This part is the backbone of a small, low-priced ducted quadcopter; 500 are needed a year. From the board centre, x rearward and y sideways in mm, the rotor axes lie at (−27, ±41.5) and (34.5, ±34.75). Each takes four M2 screws on a 9 mm circle, a 4.8 mm centre hole, and two duct keys, 7.4 over both and 1.6 wide, on a line 100° (front) or 54° (rear) from x, mirrored on the other side. The M2 × 8 motor screws also pass a 2.3 mm hub and a 1.6 mm foot and need 1.5 mm of thread. Boards use M2 patterns of 20 × 20 and 16 × 16. M2 standoffs stand at (−24, ±7.5) and (38.4, 0). A camera hood's rail rests along y = ±8.6 and closes at x = −50.6. Loads are 1.5 N up at each axis, and 13 N either up at an axis or down 29.7 mm from it.

The part is a flat outline with many holes, so I rout it from glass-epoxy laminate sheet, FR-4, which is strong, insulates under the boards and costs little at this size. The screws set the thickness: 8 − 2.3 − 1.6 leaves 4.1 mm, so a 2.5 mm plate gives 1.6 mm of thread.

The arms widen toward the body, the front ones from 4.9 to about 7 mm. At a rear root, 6.4 mm wide, 13 N at the axis gives 47 MPa. The same force 29.7 mm further out gives 105 MPa before the rise at the blend. That is the weak spot, and it rules out common phenolic sheet, which is cheaper but breaks at about 100 MPa in bending: a rear arm could snap under that load. FR-4 breaks at 300 MPa or more along its weave and at roughly 200 MPa aslant to it, as the rear arms may lie, so even then it bears nearly twice the 105 MPa. It is about a third heavier: the plate weighs 10.4 g, 2.6 g more than in phenolic. Its glass soon blunts steel, so cutters and drills are carbide, and the dust is drawn off.

Each keyway is 7.65 × 1.85 mm, 0.25 mm over the keys. Four lobes leave 1.7 mm outside the motor holes. The edge swells beside the board holes and draws in between them. A loop in front carries the hood's rail along both sides; on the centre line the rail closes about 1 mm ahead of the loop's edge and overhangs it. The web between the rear window and the board slot stays at 1.05 mm, as a thinner routed one may chip. Thinner webs stand only between round holes: 1.0 mm from each motor hole to the centre hole, and 0.73 mm between neighbouring board holes. These holes are therefore drilled over a backing board, not routed.

The part in build123d (millimetres):

```python
"""Bottom plate."""

import math
from build123d import *

BOTTOM_THICK = 2.5  # FR-4 glass-epoxy sheet; in phenolic a rear arm could snap at its root
FRONT_ARM = (-27, 41.5, 100, 4.9, 7.4)
REAR_ARM = (34.5, 34.75, 54, 5.7, 6.5)
ARM_TAPER = (7, 27)  # how far from the rotor axis those two widths lie
ARM_LENGTH = 38  # to where it is lost in the body
ROTORS = [(x, side * y, side * heading) for x, y, heading, *_ in (FRONT_ARM, REAR_ARM) for side in (-1, 1)]
MOTOR_CIRCLE = 9
MOTOR_BORE = 4.8
M2_HOLE = 2.2
LOBE_RADIUS = 2.8
LOBE_BLEND = 2.5
KEY_SPAN = 7.4
KEY_WIDTH = 1.6
KEY_PLAY = 0.25
FRONT_POST = (-24, 7.5)
REAR_POST_X = 38.4
POSTS = [(FRONT_POST[0], -FRONT_POST[1]), FRONT_POST, (REAR_POST_X, 0)]
BODY = [(-49.5, 0, 12), (-50.4, 5.6, 1.4), (-43.6, 9.9, 16), (-23, 9.9, 0), (-23, 14.3, 0), (-8.3, 14.3, 4), (-5.2, 11, 5), (5.2, 11, 5), (8.3, 14.3, 4),
        (17, 14.3, 0), (15, 5.7, 0), (35.8, 3.1, 2), (37, 3.6, 1), (39.6, 3.2, 1), (41.6, 1.2, 1)]
ARM_ROOTS = [(-25.7, 10, 3.5), (-18.7, 14.3, 5.5), (15.5, 14.3, 6.5), (18, 5.4, 3.2)]  # blends between arms and body
SEAT_ROOT = 2
BUMPER_WINDOW = [(-45.9, 0, 15), (-46.4, 4.5, 1.5), (-42.5, 6.1, 10), (-29.5, 6.1, 3), (-26, 3, 2)]
LEAD_WINDOW = [(11.3, 6.2, 3), (16.8, 6.2, 2)]
KEYHOLE_D, KEYHOLE_TIP_D, KEYHOLE_TIP_X, KEYHOLE_BLEND = 10, 6.2, -11, 8
STACK_PATTERNS = (20, 16)  # flight controller stacks, 20 x 20 and 16 x 16, M2
STACK_HOLE = 2.1
STACK_HOLES = [(i * side / 2, j * side / 2) for side in STACK_PATTERNS for i, j in ((1, 1), (-1, 1), (-1, -1), (1, -1))]
BOARD_SLOTS_X, BOARD_SLOT_LENGTH = (-17.3, 19.4), 3.1  # two short M2 slots on the centre line


def nearest(sketch, x, y):
    return sketch.vertices().sort_by_distance((x, y, 0))[0]


def rounded(corners):
    """A polygon of (x, y, corner radius)."""
    with BuildSketch() as shape:
        with BuildLine():
            Polyline(*[(x, y) for x, y, _ in corners], close=True)
        make_face()
        for x, y, radius in corners:
            if radius:
                fillet(nearest(shape, x, y), radius)
    face = shape.face()
    return face if face.normal_at().Z > 0 else -face


def symmetric(half):
    """The whole outline, from its +Y half."""
    return rounded(half + [(x, -y, radius) for x, y, radius in reversed(half) if y])


def motor_holes():
    return PolarLocations(MOTOR_CIRCLE / 2, 4, start_angle=45)


def motor_seat():
    """Four lobes round the motor screws."""
    with BuildSketch() as seat:
        side = MOTOR_CIRCLE / math.sqrt(2)
        reach = side / 2 + math.sqrt((LOBE_RADIUS + LOBE_BLEND) ** 2 - (side / 2) ** 2)
        lobe, hollow = Vector(side / 2, side / 2), Vector(reach, 0)
        touch = lobe + (hollow - lobe).normalized() * LOBE_RADIUS
        with BuildLine():
            for quarter in range(0, 360, 90):
                a, b, c = (Vector(x, y).rotate(Axis.Z, quarter) for x, y in ((touch.X, -touch.Y), (touch.X, touch.Y), (touch.Y, touch.X)))
                RadiusArc(a, b, LOBE_BLEND)
                RadiusArc(b, c, -LOBE_RADIUS)
        make_face()
    return seat.sketch


def key_outline(oversize=0):
    """What lies round a duct's two keys."""
    with BuildSketch() as outline:
        SlotOverall(KEY_SPAN + oversize, KEY_WIDTH + oversize)
    return outline.sketch


seat, keyway = motor_seat(), key_outline(KEY_PLAY)
with BuildPart() as plate:
    with BuildSketch() as outline:
        add(symmetric(BODY))
        necks = []
        for x, y, heading, narrow, wide in (FRONT_ARM, REAR_ARM):
            near, far = ARM_TAPER
            half = lambda s: (narrow + (wide - narrow) * (s - near) / (far - near)) / 2
            for side in (-1, 1):
                place = Location((x, side * y), side * heading)
                with Locations(place):
                    add(symmetric([(-s, half(s), 0) for s in (ARM_LENGTH, 0)]))
                    add(seat)
                necks += [(place * Pos(1 - near, k * half(near))).position for k in (-1, 1)]
        for neck in necks:
            fillet(nearest(outline, neck.X, neck.Y), SEAT_ROOT)
        for x, y, radius in ARM_ROOTS:
            fillet([nearest(outline, x, y), nearest(outline, x, -y)], radius)
    extrude(amount=BOTTOM_THICK)
    with BuildSketch() as keyhole:
        Circle(KEYHOLE_D / 2)
        with Locations((KEYHOLE_TIP_X, 0)):
            Circle(KEYHOLE_TIP_D / 2)
        big, small = KEYHOLE_D / 2 + KEYHOLE_BLEND, KEYHOLE_TIP_D / 2 + KEYHOLE_BLEND
        waist_x = (big**2 - small**2 + KEYHOLE_TIP_X**2) / (2 * KEYHOLE_TIP_X)
        blend, tip = Vector(waist_x, math.sqrt(big**2 - waist_x**2)), Vector(KEYHOLE_TIP_X, 0)
        a, b = blend * (KEYHOLE_D / 2 / big), tip + (blend - tip) * (KEYHOLE_TIP_D / 2 / small)
        with BuildLine():
            RadiusArc(a, b, KEYHOLE_BLEND)
            Line(b, (b.X, -b.Y))
            RadiusArc((b.X, -b.Y), (a.X, -a.Y), KEYHOLE_BLEND)
            Line((a.X, -a.Y), a)
        make_face()
    extrude(amount=BOTTOM_THICK, mode=Mode.SUBTRACT)
    with BuildSketch():
        add([symmetric(BUMPER_WINDOW), symmetric(LEAD_WINDOW)])
        with Locations(*[(x, 0) for x in BOARD_SLOTS_X]):
            SlotOverall(BOARD_SLOT_LENGTH, STACK_HOLE)
        with Locations(*STACK_HOLES):
            Circle(STACK_HOLE / 2)
        with Locations(*POSTS):
            Circle(M2_HOLE / 2)
        with Locations(*[Location((x, y), heading) for x, y, heading in ROTORS]):
            Circle(MOTOR_BORE / 2)
            add(keyway)
            with motor_holes():
                Circle(M2_HOLE / 2)
    extrude(amount=BOTTOM_THICK, mode=Mode.SUBTRACT)

result = plate.part
```
